This cover closes the top of a self-driving floor scrubber and holds the controls for a cleaner who stands behind it. Sizes in mm; x forward from the rear axle, y left, z up from the floor.

- It lies on a steel bracket whose top is at z 1,275 (x 28 to 156, y -146 to 88). Screws M6 for a lidar stand and a mast come up at (92 ± 51, ± 51) and (112 ± 21, -120); cables at (92, 0), 50 wide, and (112, -120), 12 wide.
- The roof line is at z 1,259 at x 246, 1,225 at the sides and 1,196 at x -266.
- Behind, it covers a shell opening that ends at x -244, y ± 194; the shell lies 3.2 under the roof line.
- A hinged hood ahead ends at x 249. A rubber gutter, stuck under this cover's front edge, catches the water that runs through the gap.
- It carries a touchscreen (body 93 × 153, rim 108 × 168), three 22 mm switches, an M12 aerial, and a 144 mm hand wheel on an M20 neck with 50 mm washers.
- Splashes; 300 a year.

A large, thin, curved cover at 300 a year suits vacuum forming: 3 mm ABS over a plug, then drilling and routing. Every recess opens upward, so the sheet draws off.

The top is flat at z 1,278, one wall above the bracket, so the screws clamp it without bending it. Behind x -66 the surface falls at 16 degrees towards the cleaner, and the screen lies there in a 92 × 154 cutout measured in plan. The hand wheel gets a dished seat at the same angle, flat for 28 round its centre, so its 50 mm washer bears fully.

The stop button, key and drive switch stand on the left and the wheel on the right, clear of the screen. The rim returns to the roof line. It ends at x 246, 3 short of the hood, and at x -266, where it laps the shell by 22 to shed water.

The trim round the rim starts at z 1,170, below the whole sheet. At the two rear corners the sheet reaches down to about 1,180, so a trim from z 1,184 would thin the wall there from 3 to a sharp edge. The holes for the wheel's M20 neck and the M12 aerial are 20.5 and 12.5, as 20 and 12 would leave the threads no play.

CAD program (FreeCAD, mm):

```python
"""Console cap."""

import FreeCAD as App
import Part
from FreeCAD import Vector
from math import acos, cos, hypot, radians, sin, tan

Z = Vector(0, 0, 1)


def mirrored(corners):
    """The corners and their mirror images about v = 0."""
    return [*corners, *[(c[0], -c[1], *c[2:]) for c in reversed(corners) if c[1]]]


def rect(u0, u1, v0, v1, r):
    return [(u0, v0, r), (u1, v0, r), (u1, v1, r), (u0, v1, r)]


SEAM_Z = 730
PANEL_WALL = 3
DOME_REAR, DOME_MID, DOME_FRONT, DOME_HALF, DOME_HEIGHT = -435, 280, 1028, 427, 543
LEAN_REAR, LEAN_FRONT, LEAN_SIDE, RIDGE_FALL = 0.13, 0.225, 0.09, 0.058
FULL_REAR, FULL_FRONT, FULL_ACROSS, FULL_UP = (9.1, 4.2), (10.1, 4.6), (3.0, 2.1), 2.87  # at seam and top; at axle and nose
CAP_TOP, CONSOLE_SLOPE, CONSOLE_KNEE = 1278, 16, -66
LIDAR_X, MAST_AT, WHEEL_AT, SCREEN_AT = 92, (112, -120), (-160, -150), (-140, 35)
STOP_AT, KEY_AT, AERIAL_AT = (62, 118), (8, 118), (-24, -70)
DRIVE_SWITCH_AT = (-34, 72)  # held forward or back to drive by hand
PEDESTAL_BOLTS = [(LIDAR_X + dx, dy) for dx in (-51, 51) for dy in (-51, 51)]
MAST_BOLTS = [(MAST_AT[0] + dx, MAST_AT[1]) for dx in (-21, 21)]


def outline(corners, level):
    """A face through corners (u, v, radius)."""
    spots, arcs = [Vector(u, v, level) for u, v, r in corners], []
    for k, (spot, (u, v, r)) in enumerate(zip(spots, corners)):
        a = (spots[k - 1] - spot).normalize()
        b = (spots[(k + 1) % len(spots)] - spot).normalize()
        half = acos(a.dot(b)) / 2
        arcs.append((spot + a * (r / tan(half)), spot + (a + b).normalize() * (r / sin(half) - r), spot + b * (r / tan(half))))
    edges = []
    for k, (start, middle, end) in enumerate(arcs):
        edges.append(Part.Arc(start, middle, end).toShape())
        edges.append(Part.makeLine(end, arcs[(k + 1) % len(arcs)][0]))
    return Part.Face(Part.Wire(edges))


def drill(d, spot, axis=Z, reach=9):
    """A drill through a shell, centred on its surface."""
    return Part.makeCylinder(d / 2, 2 * reach, spot - axis * reach, axis)


def prism(corners, start, end):
    """An upright block with the given outline."""
    return outline(corners, start).extrude(Z * (end - start))


def ease(value, start, end):
    t = min(max((value - start) / (end - start), 0), 1)
    return t * t * t * (10 - 15 * t + 6 * t * t)


def blend(a, b, width):
    """The lesser of two, with a fillet of about that width where they meet."""
    return min(a, b) - max(width - abs(a - b), 0) ** 3 / (6 * width * width)


def dome_level(x, y, z):
    rise = z - SEAM_Z
    up = max(rise, 0) / (DOME_HEIGHT - RIDGE_FALL * x)
    end, lean, (low, high) = (DOME_REAR, LEAN_REAR, FULL_REAR) if x < DOME_MID else (DOME_FRONT, LEAN_FRONT, FULL_FRONT)
    along, across = abs(x - DOME_MID) / (abs(end - DOME_MID) - lean * rise), abs(y) / (DOME_HALF - LEAN_SIDE * rise)
    return (along ** (low + (high - low) * up) + across ** (FULL_ACROSS[0] + (FULL_ACROSS[1] - FULL_ACROSS[0]) * x / 1000) + up**FULL_UP) ** 0.3 - 1


def dome(x, y, z):
    level = dome_level(x, y, z)
    return level / (hypot(dome_level(x + 1, y, z) - level, dome_level(x, abs(y) + 1, z) - level, dome_level(x, y, z + 1) - level) + 1e-9)


def land(form, start, way):
    """Where a line from a point outside meets the form."""
    (x, y, z), (dx, dy, dz), far = start, way, 0
    gap = lambda t: form(x + t * dx, y + t * dy, z + t * dz)
    near = far
    while (g := gap(far)) > 0:
        near, far = far, far + min(max(0.7 * g, 2), 40)
    for _ in range(6):
        near, far = ((near + far) / 2, far) if gap((near + far) / 2) > 0 else (near, (near + far) / 2)
    return start + way * (near + (far - near) * gap(near) / (gap(near) - gap(far)))


WHEEL_SEAT = land(dome, Vector(*WHEEL_AT, 1300), -Z)
WHEEL_AXIS = Vector(-sin(radians(CONSOLE_SLOPE)), 0, cos(radians(CONSOLE_SLOPE)))


def cap_form(x, y, z):
    """The dome with a flat for the lidar, a slope for the screen and a dished seat for the hand wheel."""
    def beyond(x0, x1, y0, y1, r):
        return hypot(max(x0 + r - x, x - x1 + r, 0), max(y0 + r - y, y - y1 + r, 0)) - r

    top = blend(CAP_TOP, CAP_TOP + (x - CONSOLE_KNEE) * tan(radians(CONSOLE_SLOPE)), 4)
    edge = blend(beyond(-62, 196, -168, 160, 75), beyond(-222, 40, -76, 148, 45), 30)
    mound = blend(dome(x, y, z), z - top - blend(0, -edge, 16), 14)
    dish = ease(hypot(x - WHEEL_AT[0], y - WHEEL_AT[1]), 56, 28)
    return mound + dish * ((Vector(x, y, z) - WHEEL_SEAT).dot(WHEEL_AXIS) - mound) if dish else mound


def normal(form, spot):
    x, y, z = spot
    return Vector(form(x + 0.5, y, z) - form(x - 0.5, y, z), form(x, y + 0.5, z) - form(x, y - 0.5, z), form(x, y, z + 0.5) - form(x, y, z - 0.5)).normalize()


def spaced(*marks):
    """Stations from marks (start, step, next, step, ..., end)."""
    stations = [marks[0]]
    for start, step, end in zip(marks[::2], marks[1::2], marks[2::2]):
        count = max(round((end - start) / step), 1)
        stations += [start + (end - start) * (k + 1) / count for k in range(count)]
    return stations


def surface(grid):
    """The loft through a spline on each row of points."""
    parameters = [0.0]
    for k in range(len(grid[0]) - 1):
        parameters.append(parameters[-1] + sum((row[k + 1] - row[k]).Length for row in grid) / len(grid))
    wires = []
    for row in grid:
        curve = Part.BSplineCurve()
        curve.interpolate(Points=row, Parameters=parameters)
        wires.append(Part.Wire([curve.toShape()]))
    return Part.makeLoft(wires, False, False, False, 8).Faces[0]


def sheet(form, grid, wall):
    """A formed sheet of even wall under a grid of points on the form."""
    outer = surface(grid)
    inner = surface([[p - normal(form, p) * wall for p in row] for row in grid])
    rim = [Part.makeRuledSurface(a, b) for a, b in zip(outer.Edges, inner.Edges)]
    skin = Part.Compound([outer, inner, *rim])
    skin.sewShape()
    return Part.makeSolid(skin.Shells[0])


CAP_EDGE = mirrored([(246, 196, 70), (60, 226, 500), (-266, 216, 70)])
SCREEN_CUTOUT = rect(SCREEN_AT[0] - 45.5, SCREEN_AT[0] + 46.5, SCREEN_AT[1] - 77, SCREEN_AT[1] + 77, 6)


def cap_grid():
    return [[land(cap_form, Vector(x, y, 1300), -Z) for x in spaced(-278, 8, 258)] for y in spaced(-238, 9, -212, 5, -95, 9, 135, 5, 212, 9, 238)]


def cap_holes():
    flat = [(50, (LIDAR_X, 0)), (12, MAST_AT), (22.25, STOP_AT), (22.25, KEY_AT), (22.25, DRIVE_SWITCH_AT), (12.5, AERIAL_AT), *[(6.6, s) for s in PEDESTAL_BOLTS + MAST_BOLTS]]
    return [*[drill(d, Vector(*s, CAP_TOP)) for d, s in flat], drill(20.5, WHEEL_SEAT, WHEEL_AXIS)]  # the threads M12 and M20 have 0.5 of play


cap = sheet(cap_form, cap_grid(), PANEL_WALL)
cap = cap.common(prism(CAP_EDGE, 1170, 1300))  # from below the rear corners, which reach down to 1180
cap = cap.cut(prism(SCREEN_CUTOUT, 1200, 1300))
cap = cap.cut(cap_holes())

result = cap
Part.show(result)
```
